Close the inner side of the oil housing on a tunnelling machine, so that wet rock and dirt from the middle of the machine stay off the pumps. The opening is 2087 mm long and 1291 mm high, between a floor, a roof, a rear wall and a slanting corner plate at the front, all of them welded steel; a tank floor 13 mm thick also meets the wall from the housing's side, its underside 731 mm above the housing floor and 1767 mm long, and leaves part of about 5 kN of oil on it. The roof's inner edge rests on the wall too, and carries one side of a steel deck that people walk on: roof and deck bring about 4 kN, besides the people. No hose or cable crosses here and nothing else is mounted on it; four are wanted a year.

This is a closing panel with light loads, so it can be thin. I cut it from 4.76 mm S355 as a plain rectangle that fills the opening, weld it on all sides and paint it.

Even if the wall took all 5 kN of the oil along the 1767 mm tank seam, that would be under 3 N per millimetre. Roof and deck with 4 kN, and three people with 3 kN, add 3.4 N per millimetre over the wall's 2087 mm, so it carries about 6 in all. Even without the seam's help, a strip of this plate 1291 mm high buckles only at about 12 N per millimetre. The seam also stiffens the panel: it splits the height into fields of about 730 and 550 mm, so no ribs are needed.

At this thickness the wall weighs about 100 kg; in 12.7 mm plate it would be 270 kg for no use. There are no openings, since every hole would need a seal against splash.

The part in build123d (millimetres):

```python
"""Splash wall.

x runs rearward from the housing's front, and y up from the ground: the wall's lower front corner, on the housing floor, is at (100, 1029.05). z = 0 is the face toward the pumps.
"""

import math
from functools import cache
from build123d import *

T5 = 4.76
T13 = 12.7
T19 = 19.05
HOUSE_LENGTH = 2200
HOUSE_Z = 1010
ROOF_Z = 2320
HOUSE_IN = HOUSE_Z + T19
BACK_Y = 810
CORNER = [(T13, 860), (100, BACK_Y)]  # the housings' inner corners are cut back, 65 mm clear of the turret at full slew


def outline(*nodes):
    """A flat shape through corners (x, y), rounded corners (x, y, radius) and eyes."""
    pairs = list(zip(nodes, nodes[1:] + nodes[:1]))
    hand = 1 if sum(a[0] * b[1] - a[1] * b[0] for a, b in pairs) >= 0 else -1
    runs = []
    for a, b in pairs:
        ra, rb = (hand * node[2] if len(node) == 4 else 0 for node in (a, b))
        chord = Vector(b[0] - a[0], b[1] - a[1])
        way, k = chord.normalized(), (ra - rb) / chord.length
        normal = way * k + Vector(way.Y, -way.X) * math.sqrt(1 - k * k)
        runs.append([Vector(*a[:2]) + normal * ra, Vector(*b[:2]) + normal * rb])
    ways, arcs = [(end - start).normalized() for start, end in runs], []
    for k, node in enumerate(nodes):
        if len(node) == 3:
            back = node[2] * math.tan(math.radians(ways[k - 1].get_angle(ways[k])) / 2)
            runs[k - 1][1], runs[k][0] = runs[k - 1][1] - ways[k - 1] * back, runs[k][0] + ways[k] * back
        if len(node) > 2:
            arcs.append(Edge.make_tangent_arc(runs[k - 1][1], ways[k - 1], runs[k][0]))
    face = Face(Wire([*(Edge.make_line(*run) for run in runs), *arcs]))
    return face if face.normal_at().Z > 0 else -face


def oblong(x0, x1, y0, y1, radius=0):
    return outline(*[(x, y, radius) if radius else (x, y) for x, y in ((x0, y0), (x1, y0), (x1, y1), (x0, y1))])


@cache
def make_splash_wall():
    with BuildPart() as p:
        extrude(oblong(CORNER[1][0], HOUSE_LENGTH - T13, HOUSE_IN, ROOF_Z), T5)
    return p.part


result = make_splash_wall()
```
